The moving section of a forklift mast has two upright channel rails, with outer faces 534 mm apart and flanges 50 mm wide that point inward. Cross ties must hold them parallel, one near the foot and one 1,420 mm higher. Take the rails' rear faces as datum: parts of the fixed mast pass 21 mm behind it, and the load carriage passes in front, between the rails. The fixed rails leave 540 mm of width. A load shifted 100 mm sideways pushes one rail outward with about 4 kN, 60 mm in front of the datum and anywhere between the ties. The mast works outdoors. 400 ties a year.

The carriage needs the space between the rails, so the tie goes flat across their rear faces. Of the 21 mm there I use 15, which leaves 6 mm to the fixed mast.

A push is worst a third of the way between the ties, where it can bend the nearer tie's end with at most 4 kN × 1.42 m × 4/27 = 0.84 kN·m. Standing 80 mm high, the bar has 16,000 mm³, so that is 53 MPa. The push also acts 67.5 mm in front of the bar's middle and splays the rail, which bends the bar across its 15 mm with at most 4 kN × 67.5 mm = 0.27 kN·m. That way it has only 3,000 mm³, which adds 90 MPa. With 3 MPa of plain pull the sum is at most 146 MPa, against a yield point of 355. Plain S355 flat bar, sawn to length, does the job with no holes or machining.

The length is 526 mm. It overlaps each flange by 46 mm and stops 4 mm short of the rail's outer face, where a fillet weld finds a ledge and does not stick out toward the fixed rail. Upper and lower tie are the same piece.

CAD program (CadQuery, mm):

```python
"""Inner tie. X points forward, and the rails' rear faces lie at x = 135; y = 0 is midway between the rails, z = 0 the tie's lower edge."""

import cadquery as cq

RAIL = (120, 50, 16)  # rolled channel: web, flange, wall; 130 MPa as a beam, under 200 in the flange beneath a roller
INNER_X = 195
INNER_S = 267
INNER_BACK = INNER_X - RAIL[0] / 2

bar = (
    cq.Workplane("XY")
    .center(INNER_BACK - 15 / 2, 0)
    .box(15, 2 * (INNER_S - 4), 80, centered=(True, True, False))
)

result = bar
```
